A toy robot's ear sits on the outside of its head and is drawn tight from inside by this part. Children will lift the toy by an ear: loaded it weighs 14 N, taken as a straight pull away from the head.

Datum: the ear's axis, and the plane in which the ear's two posts end. The posts are 4 mm across, stand at x = ±22.6 and take 2 mm screws. In the same plane lie the edges of two parallel rails of the head, each 1.2 mm thick, 19.3 mm either side of the axis, running at 41.5 degrees to the x axis. A lamp board, 52 x 32 mm, goes on the far side under the same screws. Its lamps, within 16 mm of the axis, shine outward through this part, and the board must not feel the pull.

200,000 a year; never seen.

The pull has to go from two posts to two rails that lie askew to them, round an opening for light. A flat ring does that at any angle.

Its bore is 34 mm, which clears the lamps. Its outside is 46 mm, so the 6 mm band covers both rails. Two rounded ends, 50.8 mm apart over all, carry the 2.3 mm screw holes over the posts.

Each post pulls with 7 N, about 5 mm from where the ring meets a rail. That is 36 N mm on a band 6 mm wide and 2 thick, or 9 MPa, which moulded ABS takes easily. The board behind it needs sparing, though. Screwed flat to the ring, it would bend with it, and its 1.2 mm of FR4 is about twice as stiff as 2 mm of ABS, so it would take the larger share of the pull's bending, where it should take none. So a collar 3.6 mm across and 1.6 mm high stands round each screw hole and passes through the board. The screws' heads bear on the collars, and the board lies under the heads with 0.4 mm to spare, while the pull bends the ring by about 0.2 mm at the posts.

This asks two things of the neighbours. The board's designer is asked to open its screw holes to 3.9 mm. The screws are to be 2 x 8 mm with washer heads 5 mm across, which reach over the edges of those holes; 4.4 mm of their length is left for the posts.

A flat plate with two short collars needs only a simple mould that opens straight. It goes in one way up, with the collars toward the board: turned over, it would stand 1.6 mm off the rails and leave the ear loose.

The part in build123d (millimetres):

```python
"""Ear clamp. Screwed to the ear's posts, it bears on the rails inside the head, and carries the pull on the ear to them. Z points out of the head; the face at Z = 2 lies on the posts' ends and the rails. Its collars pass through the lamp board and keep the screws from clamping it."""

from math import atan2, cos, radians, tan
from build123d import *

CORE_DRAFT = 0.6  # bosses and bores
SMALL_SCREW = (2, 8)  # with a washer head 5 across
EAR_POST = 22.6
CLAMP_R = 23
CLAMP_BORE_R = 17
CLAMP_T = 2
COLLAR_D, COLLAR_H = 3.6, 1.6  # for 3.9 holes in a board 1.2 thick, which stays loose


def slope(angle):
    return tan(radians(angle))


def box(x0, y0, x1, y1, r=0.0):
    return [(x0, y0, r), (x1, y0, r), (x1, y1, r), (x0, y1, r)]


def centred(w, h, r=0.0, at=(0, 0)):
    return box(at[0] - w / 2, at[1] - h / 2, at[0] + w / 2, at[1] + h / 2, r)


def outline(corners, inset=0.0, z=0.0):
    """The wire through corners (x, y, radius), anticlockwise, drawn in by inset."""
    arcs = []
    for before, (x, y, r), after in zip([corners[-1], *corners], corners, [*corners[1:], corners[0]]):
        a, b = Vector(x - before[0], y - before[1]).normalized(), Vector(after[0] - x, after[1] - y).normalized()
        turn = atan2(a.cross(b).Z, a.dot(b))
        way = 1 if turn > 0 else -1
        inward = Vector(-a.Y - b.Y, a.X + b.X).normalized()
        corner = Vector(x, y, z) + inward * (inset / cos(turn / 2))
        r = max(r - way * inset, 0.2) if r else 0
        leg = r * tan(abs(turn) / 2)
        arcs.append((corner - a * leg, corner + inward * (way * r * (1 / cos(turn / 2) - 1)), corner + b * leg, r))
    edges = []
    for (start, middle, end, r), following in zip(arcs, [*arcs[1:], arcs[0]]):
        if r:
            edges.append(Edge.make_three_point_arc(start, middle, end))
        if (following[0] - end).length > 1e-5:
            edges.append(Edge.make_line(end, following[0]))
    return Wire(edges)


def tip_edges(solid, up=True):
    return solid.faces().sort_by(Axis.Z)[-1 if up else 0].edges()


def pad(corners, root, tip, draft=CORE_DRAFT, edge=0.0, inset=0.0, bevel=0.0, mode=Mode.ADD):
    """An outline extruded along Z from root to tip, narrowing by its draft, with a round edge or a bevel at the tip."""
    solid = Solid.make_loft([outline(corners, inset, root), outline(corners, inset + abs(tip - root) * slope(draft), tip)], ruled=True)
    if bevel:
        solid = solid.chamfer(bevel, None, tip_edges(solid, tip > root).filter_by(Axis.X))
    add(solid.fillet(edge, tip_edges(solid, tip > root)) if edge > 0.1 else solid, mode=mode)


def turned(profile, mode=Mode.ADD):
    """A profile of (radius, height) or (radius, height, corner radius), anticlockwise, revolved about Z."""
    section = Plane.XZ * Face(outline([(*p, 0)[:3] for p in profile]))
    add(Solid.revolve(section, 360, Axis.Z), mode=mode)


def post(d, root, tip, draft=CORE_DRAFT, lead=0.0, mode=Mode.ADD):
    """A round boss, peg or hole from root to tip, d across at its tip; lead is the chamfer there."""
    way = 1 if tip > root else -1
    end = [(d / 2, tip - way * lead), (d / 2 - lead, tip)] if lead else [(d / 2, tip)]
    profile = [(0, root), (d / 2 + (abs(tip - root) - lead) * slope(draft), root), *end, (0, tip)]
    turned(profile[::way], mode)


def clear(screw):
    return screw[0] + 0.3


EAR_POSTS = [(-EAR_POST, 0), (EAR_POST, 0)]

with BuildPart() as clamp:
    post(2 * CLAMP_R, 0, CLAMP_T, 0)
    pad(centred(2 * EAR_POST + 5.6, 5.6, 2.75), 0, CLAMP_T, 0)
    post(2 * CLAMP_BORE_R, 0, CLAMP_T, 0, mode=Mode.SUBTRACT)
    with Locations(*EAR_POSTS):
        post(COLLAR_D, 0, -COLLAR_H)  # the screw's head bears on it, not on the board
        post(clear(SMALL_SCREW), -COLLAR_H, CLAMP_T, 0, mode=Mode.SUBTRACT)

result = clamp.part
```
